The forearm of our robot rolls in two taper roller bearings. Your part holds their outer rings in front of the roll reducer. Distances run forward from the front face of that reducer's flange.

The flange is 166 mm across and 12 thick. Twelve M5 screws of class 12.9 on 154 mm clamp your part and the flange to the elbow. The bearings, 80×110×20, sit back to back at 15 to 35 and 39 to 59, with a 90×110×7 seal in front of them. The turning forearm hub covers the front end: 128 mm bore, from 34 on, its inner face at 69. A 9 mm hole through the hub, at 59, stands on top when the forearm's roll is at zero; a port under the hub can be reached only through it. A zero mark, 24 mm wide, is held by two M4 at 14.5 and 26.5, on a face 82 mm from the axis. Fresh grease must get in behind the bearings and old grease out in front.

Bending is 950 N m steadily and 2,400 at peak. The housing may warm by 40 °C. 400 a year.

The outer rings must stay tight while 2,400 N m tries to rock them. They are pressed in by 0.03 mm. An aluminium housing would outgrow them by about 0.05 mm when 40 °C warmer and let go, so I turn the part from hollow C45 bar.

A rib of 4 mm between the two seats takes the thrust of both rings, which go in from opposite ends. The nose is 126 mm across: 8 mm of wall round the front ring and 1 mm of gap to the turning hub. Behind it the body steps up to 168 and 184 mm for the M5 screws, whose heads are sunk 7 mm. At peak the worst screw sees about 4 × 2,400 / (12 × 0.154) = 5.2 kN, less than half its preload.

A recess centres the housing on the reducer's flange. A milled flat takes the zero mark. An M10 grease port opens behind the bearings and an M6 port at the nose.

The model, in CadQuery:

```python
"""J4 (forearm roll) housing. Z runs forward from its rear face, which lies 11.5 mm behind the front face of the reducer's flange; +Y is up."""

from math import radians, tan
import cadquery as cq

J4_PAD_R = 92
J4_PAD_TOP = 15.5
J4_FLANGE = 166
TAPER = (80, 110, 20)
TAPER_GAP = 4
TAPER_NIP = 0.03
J4_HOUSING_FACE = 43.5
J4_HOUSING_LENGTH = 79.5
EDGE = 1
MARK_FLAT = 82
MARK_START = 18
MARK_BOLTS = (8, 20)


def tapped(plane, origin, points, thread, thread_depth, d, depth):
    """Cutters for threaded holes with their drill points, sunk against the normal of the plane."""
    tip = -depth - d / 2 / tan(radians(59))
    tool = (
        cq.Workplane("XZ")
        .polyline([
            (0, 0.5), (thread / 2, 0.5), (thread / 2, -thread_depth),
            (d / 2, -thread_depth), (d / 2, -depth), (0, tip),
        ])
        .close()
        .revolve(360, (0, 0), (0, 1))
        .val()
    )
    return (
        cq.Workplane(plane, origin=origin)
        .pushPoints(points)
        .eachpoint(lambda place: tool.moved(place), useLocalCoordinates=True)
    )


flange_r = J4_FLANGE / 2
seat_r = (TAPER[1] - TAPER_NIP) / 2
seat = 26.5
rib = seat + TAPER[2]
rib_top = rib + TAPER_GAP

outside = [
    (J4_PAD_R - EDGE, 0), (J4_PAD_R, EDGE),
    (J4_PAD_R, J4_PAD_TOP - EDGE), (J4_PAD_R - EDGE, J4_PAD_TOP),
    (84, J4_PAD_TOP), (84, J4_HOUSING_FACE - EDGE), (84 - EDGE, J4_HOUSING_FACE),
    (63, J4_HOUSING_FACE), (63, J4_HOUSING_LENGTH - EDGE), (63 - EDGE, J4_HOUSING_LENGTH),
]
inside = [
    (flange_r + EDGE, 0), (flange_r, EDGE), (flange_r, 11.5),
    (57 + EDGE, 11.5), (57, 11.5 + EDGE), (57, seat),
    (seat_r + EDGE, seat), (seat_r, seat + EDGE), (seat_r, rib),
    (51.5 + EDGE, rib), (51.5, rib + EDGE), (51.5, rib_top - EDGE), (51.5 + EDGE, rib_top),
    (seat_r, rib_top), (seat_r, J4_HOUSING_LENGTH - EDGE), (seat_r + EDGE, J4_HOUSING_LENGTH),
]

housing = cq.Workplane("XZ").polyline(outside + inside[::-1]).close().revolve(360, (0, 0), (0, 1))

housing = housing.cut(
    cq.Workplane("XY", origin=(-100, -30, J4_PAD_TOP))
    .box(100 - MARK_FLAT, 60, J4_HOUSING_FACE - J4_PAD_TOP, centered=False)
)

housing = (
    housing.copyWorkplane(cq.Workplane("XY", origin=(0, 0, J4_HOUSING_FACE)))
    .polarArray(154 / 2, 15, 360, 12)
    .cboreHole(5.5, 9.5, 7)
)

mark_taps = tapped("ZY", (-MARK_FLAT, 0, 0), [(MARK_START + z, 0) for z in MARK_BOLTS], 4, 7.5, 3.3, 9.6)
inlet = tapped("ZX", (0, 84, 0), [(22, 0)], 10, 12, 8.5, 28)
outlet = tapped("ZX", (0, 63, 0), [(70.5, 0)], 6, 11, 5, 13)

result = housing.cut(mark_taps).cut(inlet).cut(outlet)
```
